Each drive wheel of a 65 kg indoor robot hangs on a sprung arm that swings 5 degrees up and down; 400 are needed a year. From the axle's centre, y to the rear and z up, a 10 mm pivot bolt sits at y -90, z -42.5, in bushes 12 mm outside with 1 mm flanges, between fork legs 41 apart; the 16 mm axle has a flat 6 above centre, pressed down by a plate with two M6 screws at y ±14, tightened to 5 N m; a 25 mm wide leaf spring lies below at y -57, top at z -40.5, on M5 screws 11 to each side; and a 33 mm coil spring round a fixed 8 mm rod presses down at y 56, z 16, where rubber stops also end the swing. The wheel, whose inner face is 27 mm and whose middle is 50 mm outboard of the arm's middle, brings up to 320 N and 12 N m.

The arm has to join four interfaces at different heights and stay stiff, so it is milled from one block of 6061-T6. It is 38.5 mm wide: 41 between the fork's legs, less two 1 mm flanges and 0.5 of play.

The axle drops into an open groove 16.1 mm wide. The arm's top is 0.5 below the axle's flat, so the plate bears on the flat and carries the motor's torque.

Under the groove 8.5 mm of metal remain. With the tail on its stop, 320 N at the wheel give 320 × 90/146 = 197 N there and 11 N m under the axle. The motor's 12 N m can add to that. On a section of 38.5 by 8.5 mm, 23 N m are about 50 MPa. The plate's screws bend it more, and the other way: at 5 N m each pulls with about 4 kN, 14 mm from the axle's centre, which makes 56 N m. The wheel's load relieves that, but the motor's 12 N m can add to it. Without the relief, 68 N m are 147 MPa, and the wheel's twist of 320 N × 50 mm = 16 N m, with 20 MPa of shear, brings that to 151 MPa. The alloy yields at 240 MPa, so the arm holds, but the screws must not get more than their 5 N m: the 10 N m usual for an M6 of class 8.8 would alone bring the metal under the groove to yield.

The tail has a round seat, 34 mm across and 2 deep, that centres the spring. As the arm swings, the rod moves about 5 mm each way in the tail, so its slot is 22 mm long and 10 wide.

The part in CadQuery (millimetres):

```python
"""Swing arm."""

import cadquery as cq

PLATE = 4
SIDES = (1, -1)  # the robot's left, then its right
WHEEL_D = 165
AXLE_Z = WHEEL_D / 2
AXLE_D = 16
AXLE_FLAT = 6
AXLE_PLAY = 0.1
ARM_W = 38.5
PIVOT_Y = -90
PIVOT_Z = 40
BUSH_D = 12
ARM_EYE = 12
CLAMP_L = 54
CLAMP_SCREW = 14
SPRING_Y = 56
TAIL_Z, TAIL_T, SEAT_DEPTH, SEAT_D, TAIL_SLOT = 88.5, 12, 2, 34, (22, 10)
BEAM_Y, BEAM_W, BEAM_SCREW = -57, 25, 11
BEAM_TOP = PIVOT_Z + PLATE / 2  # its plane goes through the pivots, so it only twists and bends flat


def mirrored(points):
    return [(side * x, y) for x, y in points for side in SIDES]


ARM_TOP, ARM_BOTTOM = AXLE_Z + AXLE_FLAT - 0.5, AXLE_Z - 16.5  # the clamp plate bears on the axle's flat, 0.5 above the arm
ARM_TAPS, ARM_CHAMFER = [(0, side * CLAMP_SCREW) for side in SIDES], 0.5
ARM_NOSE, BEAM_TAPS = BEAM_TOP + 12, mirrored([(BEAM_SCREW, BEAM_Y)])  # the top of the arm over pivot and beam


def arm_outline():
    """The swing arm from the side, as (y, z) from the axle."""
    low, end, clamp, heel = PIVOT_Z - ARM_EYE, SPRING_Y + 20, CLAMP_L / 2, BEAM_Y + BEAM_W / 2
    points = [(PIVOT_Y - ARM_EYE, low), (PIVOT_Y + 8, low), (PIVOT_Y + 14, BEAM_TOP), (heel + 5, BEAM_TOP), (3 - clamp, ARM_BOTTOM), (clamp - 3, ARM_BOTTOM)]
    points += [(clamp + 11, TAIL_Z), (end, TAIL_Z), (end, TAIL_Z + TAIL_T), (clamp + 9, TAIL_Z + TAIL_T), (clamp + 4, ARM_TOP), (-clamp - 7, ARM_TOP)]
    points += [(heel - 3, ARM_NOSE), (PIVOT_Y - ARM_EYE, ARM_NOSE)]
    return [(y, z - AXLE_Z) for y, z in points]


corners = arm_outline()
part = cq.Workplane("YZ").polyline(corners).close().extrude(ARM_W / 2, both=True)
for (y, z), radius in zip(corners, (11, 6, 6.5, 6, 6.5, 6, 6.5, 2, 2, 2, 6.5, 8, 6.5, 11)):
    part = part.edges(cq.selectors.NearestToPointSelector((0, y, z))).fillet(radius)

# the axle lies on the groove's floor
groove = (
    cq.Workplane("YZ")
    .center(0, 10 + AXLE_PLAY / 2)
    .slot2D(20 + AXLE_D + AXLE_PLAY, AXLE_D + AXLE_PLAY, 90)
    .extrude(ARM_W, both=True)
)
lip = ARM_TOP - AXLE_Z
part = part.cut(groove)
part = part.edges(cq.selectors.BoxSelector((-1, -AXLE_D / 2 - 1, lip - 0.5), (1, AXLE_D / 2 + 1, lip + 0.5))).fillet(1)

for side in SIDES:
    pivot = cq.Plane(origin=(side * ARM_W / 2, PIVOT_Y, PIVOT_Z - AXLE_Z), xDir=(0, 1, 0), normal=(side, 0, 0))
    part = (
        part.copyWorkplane(cq.Workplane(pivot))
        .pushPoints([(0, 0)])
        .cskHole(BUSH_D, BUSH_D + 2 * ARM_CHAMFER, 90)
    )

tail_top = TAIL_Z + TAIL_T - AXLE_Z
result = (
    part.copyWorkplane(cq.Workplane("XY", origin=(0, 0, tail_top)))
    .pushPoints(ARM_TAPS)
    .hole(6)
    .pushPoints([(0, SPRING_Y)])
    .hole(SEAT_D, SEAT_DEPTH)
    # the spring guide's way through the tail, for the arm's whole swing
    .pushPoints([(0, SPRING_Y)])
    .slot2D(*TAIL_SLOT, 90)
    .cutBlind(-tail_top)
    .pushPoints(BEAM_TAPS)
    .hole(5)
)
```
